- Lets an LED inside a drone's arm be seen from below, and closes the opening.
- Datum: the shelf round the opening, inside the arm. The opening is a slot with round ends, 9.6 x 5.0 mm. The arm's outer skin is 4.6 mm below the shelf.
- The LED's board, 5 mm wide, lies with its underside 1.15 mm above the shelf and holds this part down. LED and resistor hang below the board and need room.
- Outdoors, with knocks from grass and gravel.
- Yearly need: 400,000.

It has to be clear and stand gravel, so polycarbonate rather than the more brittle acrylic. It is injection moulded in a polished cavity.

The body is a round-ended plug of 9.4 x 4.8 mm, which leaves 0.1 mm all round in the opening. It is 5.4 mm deep and so stands about 0.8 mm out of the skin, where the light also spreads sideways. A 1.2 mm radius softens the exposed end.

A flange of 11.6 x 7 mm rests on the shelf. It is 1.15 mm thick, exactly the space under the board, so the board traps it and no glue or screw is needed. From above the plug is hollow, 7.1 x 2.5 mm at the mouth, which takes the LED and resistor and keeps the walls near 1.15 mm. Both inside and outside taper by 0.6 degrees.

The part in OpenSCAD (millimetres):

```openscad
// Light lens.

$fn = 96;

DRAFT = 0.6;
LENS = [9.4, 4.8];
LENS_FLANGE = [11.6, 7];
LENS_DEEP = 5.4;
LENS_WALL = 1.15;
LENS_FILLET = 1.2;

eps = 0.01;

// Stretches a round child into an oval of the given overall size.
module oval(size) {
    hull()
        for (side = [-1, 1])
            translate([side * (size.x - size.y) / 2, 0, 0])
                children();
}

// Round body from z = 0 down, narrowing by the draft, with a rounded bottom edge.
module drafted_round(r, deep, fillet) {
    steps = 24;
    centre_z = fillet - deep;
    centre_r = r + centre_z * tan(DRAFT) - fillet / cos(DRAFT);

    rotate_extrude()
        polygon([
            [0, 0],
            [0, -deep],
            for (i = [0 : steps])
                let (a = -90 + (90 - DRAFT) * i / steps)
                [centre_r + fillet * cos(a), centre_z + fillet * sin(a)],
            [r, 0]
        ]);
}

module cavity() {
    size = [LENS.x - 2 * LENS_WALL, LENS.y - 2 * LENS_WALL];
    deep = LENS_DEEP - 0.2;

    translate([0, 0, LENS_WALL - deep])
        oval(size)
            cylinder(
                h = deep + eps,
                r1 = size.y / 2 - deep * tan(DRAFT),
                r2 = size.y / 2 + eps * tan(DRAFT)
            );
}

difference() {
    union() {
        oval(LENS)
            drafted_round(LENS.y / 2, LENS_DEEP, LENS_FILLET);
        oval(LENS_FLANGE)
            cylinder(h = LENS_WALL, d = LENS_FLANGE.y);
    }
    cavity();
}
```
